The spindle of an auger drive leaves its gear case into a chamber full of wet spoil. The front bearing needs a closure that keeps oil in and grit out.

- Datum: the case's front face. The bearing seat has a diameter of 140 mm, and the bearing's outer ring lies 11 mm deep in it. Its inner ring stands 6.25 mm further forward.
- An O-ring of 140 x 2 mm lies in a recess at the seat's mouth.
- Six M8 threads lie on a 168 mm circle.
- The shaft is 100 mm; its lip seal measures 100 x 120 x 12 mm.
- A disc turns with the shaft, 23 mm in front of the datum. A V-ring for a 140 mm seat presses on it and needs 11 mm of length.
- The chamber's flange has a 190.5 mm bore and must be centred.
- Five a year.

Everything here is round and shares one axis, so the cap is turned from S355 hollow bar, then drilled, and painted only on the flange's front and rim. Spigot, hub, bores and the face toward the case stay bare: a coat of 0.06 mm would add 0.12 mm to the spigot and jam it in its seat.

Its spigot is 139.92 mm across and 10.7 mm long. It centres the cap, holds the O-ring that the flange squeezes, and stops 0.3 mm short of the bearing's outer ring, which seats on its own shoulder and need not be clamped. A 132 mm bore clears the inner ring.

The flange is 12 mm thick, which leaves exactly the V-ring's 11 mm to the disc. Its 190 mm rim centres the chamber with 0.25 mm of play all round. The 140 mm hub in front carries the V-ring outside and the lip seal inside. It ends 22 mm from the case, 1 mm short of the disc.

The seal sits 0.5 mm below the hub's end, against a 3 mm lip with a 110 mm bore. Grit must pass the V-ring first, and the space between both seals can be packed with grease.

The part in CadQuery (millimetres):

```python
"""Front cap."""

import math
import cadquery as cq

LEAD_IN = 1  # chamfer on the rim, the hub and the seal's bore
CLEAR = {6: 6.6, 8: 9, 10: 11, 12: 13.5, 16: 17.5, 20: 22}  # ISO 273 medium clearance holes
PLATE_T = 39
FRONT_BEARING = (80, 140, 28.25, 26, 22)
CUP_SHOULDER = 6
SPIGOT_PLAY = 0.08
SEAL = (100, 120, 12)  # DIN 3760
CAP_T = 12
CAP_WALL = 4
CAP_PLAY = 0.3
FRONT_SPIGOT = PLATE_T - CUP_SHOULDER - FRONT_BEARING[4] - CAP_PLAY
FRONT_CAP_D, FRONT_CAP_PCD, FRONT_CAP_HUB, FRONT_CAP_H, SEAL_LIP = 190, 168, 140, 22, 3


def chamfered(corners):
    """A turned profile of (diameter, z) corners, each with its chamfer as an optional third value, as plain (diameter, z) points."""
    points = []
    for k, (d, z, *edge) in enumerate(corners):
        if not edge:
            points.append((d, z))
            continue
        for d1, z1, *_ in (corners[k - 1], corners[(k + 1) % len(corners)]):
            share = edge[0] / math.hypot((d1 - d) / 2, z1 - z)
            points.append((d + (d1 - d) * share, z + (z1 - z) * share))
    return points


def section(corners):
    """The half section of a turned piece."""
    return cq.Workplane("XZ").polyline([(d / 2, z) for d, z in chamfered(corners)]).close()


def cap_outside(bore, spigot, d, hub, height):
    return [(hub, height, LEAD_IN), (hub, CAP_T), (d, CAP_T, LEAD_IN), (d, 0), (bore - SPIGOT_PLAY, 0), (bore - SPIGOT_PLAY, -spigot, 0.5)]


SEAL_SEAT = FRONT_CAP_H - SEAL[2] - 0.5
FRONT_CAP_BODY = cap_outside(FRONT_BEARING[1], FRONT_SPIGOT, FRONT_CAP_D, FRONT_CAP_HUB, FRONT_CAP_H)
FRONT_CAP_BORE = [(FRONT_BEARING[1] - 2 * CAP_WALL, -FRONT_SPIGOT), (FRONT_BEARING[1] - 2 * CAP_WALL, SEAL_SEAT - SEAL_LIP), (SEAL[0] + 10, SEAL_SEAT - SEAL_LIP), (SEAL[0] + 10, SEAL_SEAT), (SEAL[1], SEAL_SEAT), (SEAL[1], FRONT_CAP_H, LEAD_IN)]

cap = section(FRONT_CAP_BODY + FRONT_CAP_BORE).revolve(360, (0, 0, 0), (0, 1, 0))
holes = (
    cq.Workplane("XY", origin=(0, 0, -FRONT_SPIGOT))
    .polarArray(FRONT_CAP_PCD / 2, 0, 360, 6)
    .circle(CLEAR[8] / 2)
    .extrude(FRONT_SPIGOT + FRONT_CAP_H)
)

result = cap.cut(holes)
```
